- Clamp for the drive of a 125 kW standby generator. It presses two stacked steel discs, each 1.5 mm thick, against the rotor's hub. The flywheel turns the rotor through these discs.
- Hub: its face is 170 mm across. A spigot of 90 mm passes through the discs and stands 3 mm proud of them.
- Bolts: eight M12 on a 132 mm circle, threaded into the hub. Their heads, 18 mm across flats and 7.5 mm high, bear on this part.
- Room: a pocket in the flywheel, 200 mm across and 22.4 mm deep from the discs' free face, for this part and the bolt heads.
- Load: 822 N m at 1,800 rpm, with peaks of 900 N m, passed from discs to hub by friction.
- Damp outdoor air blows through the housing.
- 1,000 a year.

The peak torque gives 900 / (0.066 × 8) = 1,700 N at each bolt. With a friction of 0.15, each bolt must clamp with at least 11.4 kN.

Loose washers would press the thin discs only near the bolts, which stand 50 mm apart. One ring also bears between them. It is 170 mm across like the hub's face, so both sides grip the discs out to the same radius and the discs flex only beyond it.

A head bears on a face about 16.6 mm across, less than its flats. Round the 13.5 mm hole, about 73 mm² carries the clamp force: 11,400 / 73 = 156 MPa. S355 leaves room to tighten well beyond that.

The ring is 4 mm thick. With the heads it leaves 22.4 - 4 - 7.5 = 10.9 mm free in the pocket. The bore of 90.5 mm slips over the spigot and centres the ring.

The shape is flat, so it is laser cut from plate with all its holes. Zinc plating protects it from the damp air.

The model, in OpenSCAD:

```openscad
// Disc clamp ring.

$fn = 192;

HUB_D = 170;
HUB_CIRCLE = 132;
HUB_SPIGOT = [90, 6];
WASHER_T = 4;
CLEARANCE = 13.5;  // M12
HUB_BOLTS = 8;
eps = 0.01;

module ring_of(d, count, start = 0)
    for (k = [0 : count - 1])
        rotate(start + 360 * k / count)
            translate([d / 2, 0, 0])
                children();

difference() {
    cylinder(d = HUB_D, h = WASHER_T);

    translate([0, 0, -eps])
        cylinder(d = HUB_SPIGOT[0] + 0.5, h = WASHER_T + 2 * eps);

    ring_of(HUB_CIRCLE, HUB_BOLTS, 180 / HUB_BOLTS)
        translate([0, 0, -eps])
            cylinder(d = CLEARANCE, h = WASHER_T + 2 * eps);
}
```
